In a servo motor's optical encoder, this frame holds the bearings of a glass disc and the detector board in exact relation, at up to 100 °C; one a motor, 60,000 a year. With z rearward from the front bearing's front face and angles from the x axis, two bearings of 10 x 19 x 5 mm stand 0.3 mm apart and are bonded in under 15 N, a 20 mm hub flange starts at z 10.8, the 33 mm disc lies at z 11.8 to 12.8, and the 48 mm board's front face is at z 14, with M2 screws on 20 mm radius at 30°, 150° and 270° and 2 mm dowels on it at 138° and 282°. A leaf spring, a ring of 24 to 36 mm, bolts on in front at z -1.5 by M2.5 screws at (0, 15) and (0, -15) and must flex freely elsewhere, a 48 mm dust wall stands at z 4, and screw heads 5.6 mm wide at 27.5 mm radius must stay reachable from behind.

The detector's place over the disc depends on three features of this body: the bearing seat, the board's rest and the two dowel holes. I die-cast the body in A380, then bore the seat, face the pillar tops and ream the dowel holes in one chucking, so they share one axis and height.

A 4 mm plate, 48 mm across, leaves the outer screws open to a driver. Its boss has a 19.01 mm bore for bonding and a 1 mm lip of 17 mm bore that stops the front bearing.

Three pillars rise 10 mm from the plate to the board, metal on laminate. They are 4.8 mm wide at the foot and clear the disc by more than 1 mm. Two are lengthened along the circle to hold a reamed dowel hole beside the screw, because clearance holes alone would let the detector shift.

In front, two pads 1.5 mm high are the only places that the spring touches.

CAD program (FreeCAD, mm):

```python
"""Encoder body.

z runs rearward from the motor's mounting face: the front bearing's front face, z 0 in the text above, lies at z 114 here.
"""

import FreeCAD as App
import Part
from FreeCAD import Vector
from math import cos, radians, sin, sqrt, tan

LEAD_IN = 0.5
TAP_DRILL = {2: 1.6, 2.5: 2.05, 3: 2.5, 4: 3.3, 6: 5}
DRILL_POINT = 118
ENCODER_BEARING = (10, 19, 5)
SEAT_FIT = 0.01
INNER_DRAFT = 3
ENCODER_D, ENCODER_Z, ENCODER_PLATE_T, ENCODER_BOSS_D = 48, 114, 4, 22.6
ENCODER_LIP_D, ENCODER_LIP_Z = 17, 113
ENCODER_BEARING_GAP = 0.3  # the two bearings stand apart, so that their preload and the disc's height can be set as they are bonded
ENCODER_BOSS_END = ENCODER_Z + 2 * ENCODER_BEARING[2] + ENCODER_BEARING_GAP
ENCODER_SCREW_R, ENCODER_SCREWS, ENCODER_SCREW_START = 20, 3, 30
PILLAR_W, PILLAR_H, PILLAR_DRAFT, PILLAR_THREAD, PILLAR_DRILL = 4.8, 10, 1.5, 5.5, 6.5
DOWEL_ANGLE = 12
DOWEL_D = 2
DOWEL_DEPTH = 4.5
DUST_RING_Z = ENCODER_Z + ENCODER_PLATE_T
ENCODER_BOARD_Z = DUST_RING_Z + PILLAR_H
SPRING_SCREW_R, SPRING_PAD_W, SPRING_GAP = 15, 5.6, 1.5  # the ring touches the encoder's body on two pads only


def slope(angle):
    return tan(radians(angle))


def polar(radius, angle):
    return radius * cos(radians(angle)), radius * sin(radians(angle))


def revolved(points):
    """A solid from (radius, z) corners revolved about z."""
    corners = [Vector(r, 0, z) for r, z in points]
    face = Part.Face(Part.makePolygon(corners + corners[:1]))
    return face.revolve(Vector(0, 0, 0), Vector(0, 0, 1), 360)


def tapped_hole(size, thread, depth):
    """A blind tapped hole that goes down from z = 0."""
    core = TAP_DRILL[size] / 2
    return revolved([(0, 0), (size / 2, 0), (size / 2, -thread), (core, -thread), (core, -depth), (0, -depth - core / slope(DRILL_POINT / 2))])


def reamed_hole(d, depth):
    """Reamed to depth from z = 0 down, with its pilot drilled a little further."""
    pilot, end = round(d - 0.2, 1) / 2, -depth - 1
    return revolved([(0, 0), (d / 2 + 0.2, 0), (d / 2, -0.2), (d / 2, -depth), (pilot, -depth), (pilot, end), (0, end - pilot / slope(DRILL_POINT / 2))])


ENCODER_SEAT_R = (ENCODER_BEARING[1] + SEAT_FIT) / 2
ENCODER_BODY_FRONT = [(ENCODER_LIP_D / 2, ENCODER_LIP_Z), (ENCODER_BOSS_D / 2 - LEAD_IN, ENCODER_LIP_Z), (ENCODER_BOSS_D / 2, ENCODER_Z), (ENCODER_D / 2, ENCODER_Z)]
ENCODER_BODY_REAR = [(ENCODER_D / 2 - 0.2, DUST_RING_Z), (ENCODER_BOSS_D / 2 + 0.3, DUST_RING_Z), (ENCODER_BOSS_D / 2, ENCODER_BOSS_END)]
ENCODER_BODY_BORE = [(ENCODER_SEAT_R + 0.3, ENCODER_BOSS_END), (ENCODER_SEAT_R, ENCODER_BOSS_END - 0.3), (ENCODER_SEAT_R, ENCODER_Z), (ENCODER_LIP_D / 2, ENCODER_Z)]
PILLAR_ANGLES = [ENCODER_SCREW_START + k * 360 / ENCODER_SCREWS for k in range(ENCODER_SCREWS)]
DOWEL_ANGLES = [PILLAR_ANGLES[1] - DOWEL_ANGLE, PILLAR_ANGLES[2] + DOWEL_ANGLE]
BOARD_SCREWS, DOWELS = ([polar(ENCODER_SCREW_R, a) for a in angles] for angles in (PILLAR_ANGLES, DOWEL_ANGLES))
SPRING_SCREWS = [(0, SPRING_SCREW_R), (0, -SPRING_SCREW_R)]


def slot_wire(start, end, r, z):
    """Outline of a slot with end radius r about two (x, y) centres."""
    a, b = Vector(*start, z), Vector(*end, z)
    along = (b - a).normalize() * r
    across = Vector(-along.y, along.x, 0)
    return Part.Wire([
        Part.LineSegment(a - across, b - across).toShape(),
        Part.Arc(b - across, b + along, b + across).toShape(),
        Part.LineSegment(b + across, a + across).toShape(),
        Part.Arc(a + across, a - along, a - across).toShape(),
    ])


def encoder_pillars(height):
    """Three pillars carry the board, metal on laminate; two are wider, for a dowel each."""
    foot = PILLAR_W / 2
    top = foot - height * slope(PILLAR_DRAFT)
    pillars = [Part.makeCone(foot, top, height, Vector(*BOARD_SCREWS[0], DUST_RING_Z))]
    for screw, dowel in zip(BOARD_SCREWS[1:], DOWELS):
        wires = [slot_wire(screw, dowel, foot, DUST_RING_Z), slot_wire(screw, dowel, top, DUST_RING_Z + height)]
        pillars.append(Part.makeLoft(wires, True, True))
    return pillars


def pad_wire(inset, z):
    """Outline of the pad on the +y side, drawn in by inset."""
    w = SPRING_PAD_W / 2 - inset
    r = ENCODER_BOSS_D / 2 - 1 + inset
    y = sqrt(r**2 - w**2)
    inner_right, outer_right = Vector(w, y, z), Vector(w, SPRING_SCREW_R, z)
    outer_left, inner_left = Vector(-w, SPRING_SCREW_R, z), Vector(-w, y, z)
    return Part.Wire([
        Part.LineSegment(inner_right, outer_right).toShape(),
        Part.Arc(outer_right, Vector(0, SPRING_SCREW_R + w, z), outer_left).toShape(),
        Part.LineSegment(outer_left, inner_left).toShape(),
        Part.Arc(inner_left, Vector(0, r, z), inner_right).toShape(),
    ])


def spring_pads():
    wires = [pad_wire(0, ENCODER_Z), pad_wire(SPRING_GAP * slope(INNER_DRAFT), ENCODER_Z - SPRING_GAP)]
    pad = Part.makeLoft(wires, True, True)
    return [pad, pad.rotated(Vector(0, 0, 0), Vector(0, 0, 1), 180)]


body = revolved(ENCODER_BODY_FRONT + ENCODER_BODY_REAR + ENCODER_BODY_BORE)
body = body.fuse(encoder_pillars(PILLAR_H) + spring_pads()).removeSplitter()

holes = [tapped_hole(2, PILLAR_THREAD, PILLAR_DRILL).translated(Vector(x, y, ENCODER_BOARD_Z)) for x, y in BOARD_SCREWS]
holes += [reamed_hole(DOWEL_D, DOWEL_DEPTH).translated(Vector(x, y, ENCODER_BOARD_Z)) for x, y in DOWELS]
holes += [Part.makeCylinder(2.5 / 2, ENCODER_PLATE_T + SPRING_GAP, Vector(x, y, ENCODER_Z - SPRING_GAP)) for x, y in SPRING_SCREWS]

result = body.cut(holes)
Part.show(result)
```
